An upright arm, 2 mm thick, stands across a toy rover's deck on its edge and would topple fore and aft without a brace. This brace stands in front of the arm and also keeps it down on the deck. From the corner where the deck's top meets the arm's front face, the deck has a 6.95 × 2 mm slot centred 6 mm ahead, and the arm has one centred 7 mm up. The deck is 2 mm thick. A motor can 24 mm across has its centre 18 mm ahead of the arm's front face and 14 mm to the side of the slots' middle plane. Lifting the rover by the rear edge of its solar panel pulls the arm up with 1.1 N and tips it forward with 34 N mm. No glue; the stocked screw is 2 × 5 mm with a 4.8 mm flange. Two per rover make 40,000 a year.

What the arm lacks is a foot, so the brace is a flat plate, 12 mm long and 14 mm high, set square to it. Laser-cut from 2 mm plywood, it clears the motor can by 2.3 mm.

When the arm is tipped forward, both pivot on the brace's front end, 6 mm ahead of its deck screw and 13 mm ahead of the arm's middle. The screw then holds (34 + 1.1 × 13) / 6 = 8 N.

One 7 mm tab goes down into the deck and another back into the arm; the second keeps the arm from lifting. Each has a 1.2 mm slit, which a screw spreads from the far side of the slotted plate. The slits run only 3.5 mm into the brace, one from below and one from the rear, so the two screws stay well apart. The upper front corner is rounded to 5 mm.

The model, in CadQuery:

```python
"""Gusset, drawn flat: x runs rearward, y up from the deck's top, z through the plate from one face.

The origin is 6 mm ahead of the corner where the deck's top meets the arm's front face.
"""

import cadquery as cq

PLY = 2  # set to the measured thickness of each batch; the slots in the deck and the arm must be cut to the same
SHORT_TAB = 7
TAB_LEAD_IN = 0.3
SLIT_W, SLIT_DEPTH = 1.2, 5.5  # a screw in the slit spreads the tab; the depth counts from the slotted plate's far face
TAB_SET_BACK = 0.2  # a slit tab ends below that face, so that the screw's flange clamps the plate
GUSSET_L = 12
GUSSET_H = 14
GUSSET_R = 5


def add_tab(plate, at, heading, width, slit):
    """Adds a slit tab to the plate. It stands on the edge at `at` and points to `heading`, in degrees from +x."""
    half, end = width / 2, PLY - TAB_SET_BACK
    edge = cq.Workplane("XY", origin=(*at, 0)).transformed(rotate=(0, 0, heading - 90))
    tab = edge.polyline([(half, 0), (half, end - TAB_LEAD_IN), (half - TAB_LEAD_IN, end), (TAB_LEAD_IN - half, end),
                         (-half, end - TAB_LEAD_IN), (-half, 0)]).close().extrude(PLY)
    slot = edge.center(0, PLY - slit / 2).rect(SLIT_W, slit).extrude(PLY)
    return plate.union(tab).cut(slot)


gusset = (
    cq.Workplane("XY")
    .box(GUSSET_L, GUSSET_H, PLY, centered=(True, False, False))
    .edges("|Z and <X and >Y")
    .fillet(GUSSET_R)
)
gusset = add_tab(gusset, (0, 0), -90, SHORT_TAB, SLIT_DEPTH)
gusset = add_tab(gusset, (GUSSET_L / 2, GUSSET_H / 2), 0, SHORT_TAB, SLIT_DEPTH)

result = gusset
```
